Needed: the rear end of a servo motor's body, 10,000 a year. It encloses the holding brake, supports the rear shaft bearing and carries the encoder. Distances run back from the joint with the motor frame. Places are seen from the frame with the top up, and angles run anticlockwise from the right.

- Frame: 118 mm spigot, 6.5 mm long, with an O-ring in a groove 2 mm from the joint; four M6 threads at (57, -33) mm and its quarter turns.
- Brake: 93.5 mm across, 31.5 mm long, seated at 32.5 mm; three M4 screws on an 85 mm circle, at 30°, 150° and 270°. It holds 16 N m and must sit true to the shaft.
- Bearing: 35 mm outside, from 37.5 to 48.5 mm. It slides lengthwise but must not creep round, and carries 246 N.
- Encoder: end face at 53 mm; three M3 screws at 25 mm radius, at 90°, 210° and 330°, and a cover with M3 screws on a 53 mm square. The encoder's 34.9 mm spigot enters the bearing's bore by 2.8 mm and presses a wave washer against the bearing.
- On top, a 43 × 39 mm wiring plate on a gasket, whose seat is centred at 20 mm and lies 63.5 mm above the axis, with M3 screws on 32 × 30 mm. Brake leads pass under it.
- Width limit 130 mm. Watertight joints, still air.

Two things must share one axis here: the frame's spigot and the bearing. The brake must sit square to it, on a flat seat; its three screws centre it, within their play. The recess, the brake seat and the 35 mm bore all open toward the frame, so they can be turned in one chucking.

The rest is a die casting in A380, because fins, bosses and a hollow neck cost little once the die exists at this volume. A 124 mm barrel surrounds the brake, with tapering fins 2.7 mm thick on three sides. Four blocks, 26 mm long, take the M6 screws, with cleared room behind for their heads.

The neck is cored round a 43 mm bearing boss, and ribs carry the three encoder threads. A groove at the middle of the bearing's width takes an O-ring, which grips the outer ring yet lets it slide.

The top pad is milled level and has a 22 × 24 mm window for the brake leads. Its threaded holes are only 5.6 mm deep, so they end short of the frame's recess.

The part in CadQuery (millimetres):

```python
"""Rear housing.

z = 0 is the joint with the frame and y points up. The housing runs back along -z, so the brief's distances are negative here.
Only the stations Z_FRAME, Z_REAR and Z_PLATE are measured from the face of the motor's front flange.
"""

import math
import cadquery as cq

FLANGE_T = 13
TIE_AT = (57, -33)
TIE_HOLE = 6.6
TIE_SINK = 11.5
STOCK, DRAFT, CORE_DRAFT, CAST_R, LEAD_IN = 0.5, 1, 2, 0.8, 0.5  # for the casting and its machining
FRAME, FRAME_L = 128, 120
NOTCH, NOTCH_SLOPE = 39, 52
FIN_AT = (-23.5, -17, -11, -5.5, 0, 5.5, 11, 17, 23.5, 30.5)
SPIGOT_D, SPIGOT_L, SPIGOT_PLAY = 118, 6.5, 0.06  # a plain land of 3 on the spigot centres the housing before the O-ring enters
SPIGOT_GROOVE_W = 2
Z_FRAME = -FLANGE_T
Z_REAR = Z_FRAME - FRAME_L
TOP = FRAME / 2
REAR_PLATE, BARREL_D, BARREL_L, REAR_FIN_L, REAR_BLOCK_L, NECK_END = 4, 124, 37, 39.5, 26, 53
REAR_FIN_T, REAR_FIN_INNER_R, TOP_FIN_AT, PAD_W, PAD_Y = 2.7, 52, -32.5, 45, 63.5
FIN_TIP_R, BLOCK_CORNER = 0.5, 1.2
REAR_ROOM_D, REAR_FLOOR, BRAKE_SEAT, BRAKE_SEAT_D = 115, 33.5, 32.5, 96
REAR_BOSS_D, NECK_RIB_W, NECK_BOSS_R, BRAKE_BOSS_D, BRAKE_BOSS_END, BRAKE_THREAD = 43, 8, 3.5, 9, 47, 9.5
CREEP_GROOVE_D, CREEP_GROOVE_AT = 37.5, 43  # an O-ring keeps the floating bearing from turning
PAD_CORING_AT, PAD_CORING_D, PAD_CORING_DEPTH = (24, 59), 5, 22
WINDOW, WINDOW_CORNER, SMALL_THREAD = (22, 24), 5.5, 7
PAD_THREAD, PAD_HOLE = 4.8, 5.6  # ends short of the frame's recess
COVER_HALF, COVER_TOP, COVER_PAD_HALF, COVER_SHOULDER, COVER_CORNER = 32.5, 44, 26.5, 24, 6
COVER_WALL = 3
COVER_PAD_Y = 43.2
COVER_PAD_T = 4.5
COVER_SCREW_AT = 26.5
Z_PLATE = -153
PLATE_PITCH = (32, 30)
REAR_BEARING = (15, 35, 11)
BRAKE_PCD = 85
BRAKE_MOUNTS = (30, 150, 270)
BASE_SCREW_R = 25
BASE_SCREWS = (90, 210, 330)
PITCH = {2.2: 0.8, 3: 0.5, 4: 0.7, 5: 0.8, 6: 1}


def polar(r, angle):
    return r * math.cos(math.radians(angle)), r * math.sin(math.radians(angle))


def turned(point, angle):
    c, s = polar(1, angle)
    return point[0] * c - point[1] * s, point[0] * s + point[1] * c


def pinwheel(point):
    return [turned(point, 90 * k) for k in range(4)]


def grid(across, along):
    return [(i * across / 2, j * along / 2) for i, j in ((-1, -1), (1, -1), (1, 1), (-1, 1))]


def lean(length, draft):
    return length * math.tan(math.radians(draft))


def lathe(*points):
    """A turned body, from the (radius, z) corners of half its section."""
    return cq.Workplane("XZ").polyline(points).close().revolve(360, (0, 0, 0), (0, 1, 0))


def outline(points):
    return cq.Sketch().face(cq.Wire.makePolygon([cq.Vector(x, y, 0) for x, y in points], close=True))


def drafted(sketch, start, end, angle=DRAFT, tip=0):
    """The sketch drawn from one height to another, narrowing on its way; tip is the radius round its far end."""
    prism = cq.Workplane("XY", origin=(0, 0, start)).placeSketch(sketch).extrude(end - start, taper=angle)
    return prism.faces(">Z" if end > start else "<Z").edges().fillet(tip) if tip else prism


def drafted_disc(d, start, end, angle=DRAFT, tip=0, places=((0, 0),)):
    """Round bodies of diameter d at their start, drafted in the same way."""
    length = abs(end - start)
    cone = cq.Workplane(
        obj=cq.Solid.makeCone(d / 2, d / 2 - lean(length, angle), length, cq.Vector(0, 0, start), cq.Vector(0, 0, end - start))
    )
    if tip:
        cone = cone.faces(">Z" if end > start else "<Z").edges().fillet(tip)
    body = cone.val()
    return cq.Workplane("XY").pushPoints(list(places)).eachpoint(lambda loc: body.moved(loc), True)


def slab(x0, x1, y0, y1, angle=0, corner=0):
    bar = outline([turned(p, angle) for p in ((x0, y0), (x1, y0), (x1, y1), (x0, y1))])
    return bar.vertices().fillet(corner).reset() if corner else bar


def drill_depth(m, thread):
    return thread + 2 * PITCH[m]


def tapped_holes(plane, places, m, thread, depth=None, cone=20):
    """Blind tapped holes that run down from a plane, with the tap drill's point."""
    core, depth = (m - PITCH[m]) / 2, depth or drill_depth(m, thread)
    hole = lathe((0, 0), (m / 2, 0), (m / 2, -thread), (core, -thread), (core, -depth), (0, -depth - lean(core, cone))).val()
    return cq.Workplane(plane).pushPoints(places).eachpoint(lambda loc: hole.moved(loc), True)


def cross_plate(start, end):
    """The frame's outline: a square with notched corners, which leave room for the mounting bolts."""
    overlap = 5
    corner = [(NOTCH_SLOPE + overlap, NOTCH - overlap), (NOTCH - overlap, NOTCH_SLOPE + overlap)]
    middle = outline([turned(p, 90 * k) for k in range(4) for p in corner])
    plate = drafted(middle, start, end)
    for angle in (0, 90):
        plate = plate.union(drafted(slab(-TOP, TOP, -NOTCH, NOTCH, angle), start, end))
    return plate


def spigot_recess(face, way):
    """The recess that takes a spigot of the frame; way is the direction into the housing."""
    r = (SPIGOT_D + SPIGOT_PLAY) / 2
    floor = face + way * (SPIGOT_L + 0.3)
    return lathe((0, face), (r + LEAD_IN, face), (r, face + way * 2 * LEAD_IN), (r, floor), (0, floor))


def cover_screws():
    return grid(2 * COVER_SCREW_AT, 2 * COVER_SCREW_AT)


def neck_outline(grow=0.0):
    """The joint face of rear housing and encoder cover, with its walls moved out by grow."""
    slope = math.atan2(COVER_HALF - COVER_PAD_HALF, COVER_TOP - COVER_SHOULDER)
    right = [
        (COVER_HALF + grow, -COVER_HALF - grow),
        (COVER_HALF + grow, COVER_SHOULDER + grow * math.tan(slope / 2)),
        (COVER_PAD_HALF + grow * math.tan(math.pi / 4 - slope / 2), COVER_TOP + grow),
    ]
    return (
        outline(right + [(-x, y) for x, y in right[::-1]])
        .vertices("<Y").fillet(COVER_CORNER + grow).reset()
        .vertices(">Y").fillet(2 + grow).reset()
    )


def encoder_room():
    """The room in the neck, which leaves metal round each cover screw."""
    inside, roof = COVER_HALF - COVER_WALL, COVER_PAD_Y - COVER_PAD_T
    boss = COVER_SCREW_AT - NECK_BOSS_R
    right = [(boss, -inside), (boss, -boss), (inside, -boss), (inside, boss), (boss, boss), (boss, roof)]
    bosses = cq.selectors.BoxSelector((-boss - 0.1, -boss - 0.1, -1), (boss + 0.1, boss + 0.1, 1))
    return (
        outline(right + [(-x, y) for x, y in right[::-1]])
        .vertices(bosses).fillet(NECK_BOSS_R).reset()
        .vertices(">X or <X or >Y or <Y").fillet(1.5).reset()
    )


def neck_rib(r, angle, width, inward, outward, corner=0):
    """A rib through a screw's place, square to the nearest wall of the neck."""
    side = 90 * round(angle / 90)
    along, across = polar(r, angle - side)
    return slab(along - inward, along + outward, across - width / 2, across + width / 2, side, corner)


def fin(y, angle, length):
    root = math.sqrt(REAR_FIN_INNER_R**2 - y * y)
    return drafted(slab(root, TOP, y - REAR_FIN_T / 2, y + REAR_FIN_T / 2, angle), STOCK, -length, tip=FIN_TIP_R)


def rear_casting():
    neck_end, outer_fin = -NECK_END - STOCK, NOTCH - REAR_FIN_T / 2
    block_end = FIN_AT[0] + REAR_FIN_T / 2
    casting = cross_plate(STOCK, -REAR_PLATE)
    casting = casting.union(drafted_disc(BARREL_D, STOCK, -BARREL_L, tip=CAST_R))
    for angle in (0, 180, 270):
        for y in (*FIN_AT, outer_fin):
            casting = casting.union(fin(y, angle, REAR_FIN_L))
        casting = casting.union(drafted(slab(NOTCH + 5, TOP, -NOTCH, block_end, angle, BLOCK_CORNER), STOCK, -REAR_BLOCK_L, tip=FIN_TIP_R))
    for y in (-TOP_FIN_AT, outer_fin):
        casting = casting.union(fin(y, 90, BARREL_L))
    casting = casting.union(drafted(slab(NOTCH + 5, TOP, -NOTCH, 1 - PAD_W / 2, 90, BLOCK_CORNER), STOCK, -REAR_BLOCK_L, tip=FIN_TIP_R))
    casting = casting.union(drafted(slab(-PAD_W / 2, PAD_W / 2, REAR_FIN_INNER_R, TOP + STOCK), STOCK, -REAR_FIN_L))  # the wiring plate's pad
    casting = casting.cut(drafted_disc(TIE_SINK, -REAR_BLOCK_L, -BARREL_L, -CORE_DRAFT, places=pinwheel(TIE_AT)))  # room for the screws' heads
    for angle in BRAKE_MOUNTS:
        boss = neck_rib(BRAKE_PCD / 2, angle, BRAKE_BOSS_D, 2 * BRAKE_BOSS_D, BRAKE_BOSS_D / 2, 4)
        casting = casting.union(drafted(boss, -BARREL_L, -BRAKE_BOSS_END, CORE_DRAFT, CAST_R))
    # the neck, cored from the rear round the bearing's boss
    casting = casting.union(drafted(neck_outline(lean(-BARREL_L - neck_end, DRAFT)), -BARREL_L, neck_end))
    casting = casting.cut(drafted(encoder_room(), neck_end, -BARREL_L, CORE_DRAFT, CAST_R))
    casting = casting.union(drafted_disc(REAR_BOSS_D + 1, -BARREL_L, neck_end, CORE_DRAFT))
    for angle in BASE_SCREWS:
        rib = neck_rib(BASE_SCREW_R, angle, NECK_RIB_W, NECK_RIB_W, 16 if angle == 90 else 9.5)
        casting = casting.union(drafted(rib, -BARREL_L, neck_end, CORE_DRAFT))
    # the brake's room, its seat, and the cored holes
    return (
        casting.cut(drafted_disc(SPIGOT_D - 1.5 * STOCK, STOCK, STOCK - SPIGOT_L - 0.3, 3))
        .cut(drafted_disc(REAR_ROOM_D, STOCK, -REAR_FLOOR, CORE_DRAFT, CAST_R))
        .union(drafted_disc(BRAKE_SEAT_D, -REAR_FLOOR, STOCK - BRAKE_SEAT, 10))
        .cut(drafted_disc(REAR_BEARING[1] - STOCK, neck_end, STOCK - BRAKE_SEAT, 1.5))
        .cut(drafted_disc(TIE_HOLE - 0.3, STOCK, -REAR_BLOCK_L, CORE_DRAFT, places=pinwheel(TIE_AT)))
        .cut(drafted_disc(PAD_CORING_D, STOCK, -PAD_CORING_DEPTH, CORE_DRAFT, places=[PAD_CORING_AT]))
    )


def rear_bore():
    """Corners of the bearing's bore, with a lead-in at each mouth."""
    seat = REAR_BEARING[1] / 2
    return [(seat + 2 * LEAD_IN, -BRAKE_SEAT), (seat, -BRAKE_SEAT - 3 * LEAD_IN), (seat, LEAD_IN - NECK_END), (seat + LEAD_IN, -NECK_END)]


# turned: both joint faces, the recess, the brake's seat and the bearing's bore
housing = rear_casting().intersect(
    cq.Workplane("XY", origin=(0, 0, -NECK_END)).rect(2 * FRAME, 2 * FRAME).extrude(NECK_END)
)
housing = housing.cut(spigot_recess(0, -1))
housing = housing.cut(
    lathe((0, -REAR_PLATE), (BRAKE_SEAT_D / 2 + 1, -REAR_PLATE), (BRAKE_SEAT_D / 2 + 1, -BRAKE_SEAT), *rear_bore(), (0, -NECK_END))
)
housing = housing.cut(
    cq.Workplane("XY", origin=(0, 0, -CREEP_GROOVE_AT - SPIGOT_GROOVE_W / 2)).circle(CREEP_GROOVE_D / 2).extrude(SPIGOT_GROOVE_W)
)
housing = housing.cut(cq.Workplane("XY").pushPoints(pinwheel(TIE_AT)).circle(TIE_HOLE / 2).extrude(-REAR_BLOCK_L))

brake_seat = cq.Plane(origin=(0, 0, -BRAKE_SEAT), xDir=(1, 0, 0), normal=(0, 0, 1))
housing = housing.cut(tapped_holes(brake_seat, [polar(BRAKE_PCD / 2, a) for a in BRAKE_MOUNTS], 4, BRAKE_THREAD))

# seen from the rear, with y up; the screws are symmetrical about x = 0
rear_joint = cq.Plane(origin=(0, 0, -NECK_END), xDir=(-1, 0, 0), normal=(0, 0, -1))
housing = housing.cut(tapped_holes(rear_joint, cover_screws() + [polar(BASE_SCREW_R, a) for a in BASE_SCREWS], 3, SMALL_THREAD))

# the pad is milled level, with the window for the brake's leads
pad = cq.Plane(origin=(0, PAD_Y, Z_PLATE - Z_REAR), xDir=(1, 0, 0), normal=(0, 1, 0))
housing = housing.cut(cq.Workplane(pad).rect(PAD_W, 2 * REAR_FIN_L).extrude(2))
housing = housing.cut(cq.Workplane(pad).rect(*WINDOW).extrude(-TOP / 5).edges("|Y").fillet(WINDOW_CORNER))
housing = housing.cut(tapped_holes(pad, grid(*PLATE_PITCH), 3, PAD_THREAD, PAD_HOLE))

result = housing
```
